Patients of up to 240 kg sit on this cushion for three to five hours, so the padding matters more than its price. It is glued to a plywood board, 459 mm front to back and 578 mm wide, with corner radii of 62 mm at the front and 50 mm at the rear. The heads of four bolt inserts stand 1 mm above the board. A 1 mm vinyl-coated cover is stretched over the padding and pulled under the board. Its seam runs round the border, halfway over the top edge, and needs somewhere to sink in. The padding must not overhang the board, because the backrest closes in behind and the leg rest folds down in front. To keep the seat low, stay within 85 mm above the board. We need 300 a year.

Five hours of sitting asks for depth, and for no hard edge under the thighs. The padding is polyurethane foam, 60 mm thick at the border. From 40 mm inside the edge it rises in a smooth crown by another 14 mm, to 74 mm in the middle, where most of the weight rests. That stays inside the height limit. The crown also keeps the cover taut, so it doesn't wrinkle under the patient.

The top edge is rounded to 38 mm, which eases the front under the knees and lets the cloth go round without a crease. A shallow groove halfway round that edge takes the seam. The outline is the board's own, so nothing overhangs.

Moulding gives crown, edge and groove in one step, which cutting from block would not. The back is flat and lies on the mould's parting line; it is glued to the board, and the foam gives way over the insert heads.

The model, in CadQuery:

```python
"""Seat foam. z = 0 is the underside of the 12 mm board, so the foam starts at z = 12; x = 0 is 46 mm behind the board's rear edge, and the front is toward -x."""

import math
import cadquery as cq

BOARD_T = 12
CLOTH = 1
STITCH_R = 1.5
SEAT_PAD = ((-505, -46, 289, 62, 50), (72, 38), ((-465, -86, 249, 30, 24), 120, 14))


def oblong(outline, z, inset=0, soften=-1):
    """A rectangle with one corner radius at the front and another at the rear; the radii grow by soften x inset."""
    x0, x1, half, r0, r1 = outline
    x0, x1, half = x0 + inset, x1 - inset, half - inset
    r0, r1 = (min(r + soften * inset, 0.95 * half, 0.47 * (x1 - x0)) for r in (r0, r1))
    return (
        cq.Workplane("XY", origin=(0, 0, z))
        .moveTo(x0, half - r0)
        .lineTo(x0, r0 - half)
        .tangentArcPoint((x0 + r0, -half), relative=False)
        .lineTo(x1 - r1, -half)
        .tangentArcPoint((x1, r1 - half), relative=False)
        .lineTo(x1, half - r1)
        .tangentArcPoint((x1 - r1, half), relative=False)
        .lineTo(x0 + r0, half)
        .tangentArcPoint((x0, half - r0), relative=False)
        .close()
    )


outline, (height, edge), (panel, run, rise) = SEAT_PAD

# The cushion without its crown and seam
body = oblong(outline, BOARD_T).extrude(height - BOARD_T).faces(">Z").edges().fillet(edge)

# The line of stitching round the border
sunk = (edge + CLOTH) * (1 - math.sqrt(0.5))  # halfway round the edge
inset = sunk - CLOTH
seam_z = height + CLOTH - sunk
border = oblong(outline, seam_z, inset)
x0, _, half, r0, _ = outline
seam = (
    cq.Workplane("XZ", origin=(x0 + inset, half - r0, seam_z))
    .circle(STITCH_R + CLOTH)
    .sweep(border, transition="transformed")
)

# The crown
crown = cq.Solid.makeLoft(
    [
        oblong(panel, height + rise * math.sin(t * math.pi / 2), run * t, 0.5).val()
        for t in (0, 0.25, 0.5, 0.75, 1)
    ]
)

result = body.cut(seam).union(cq.Workplane(obj=crown))
```
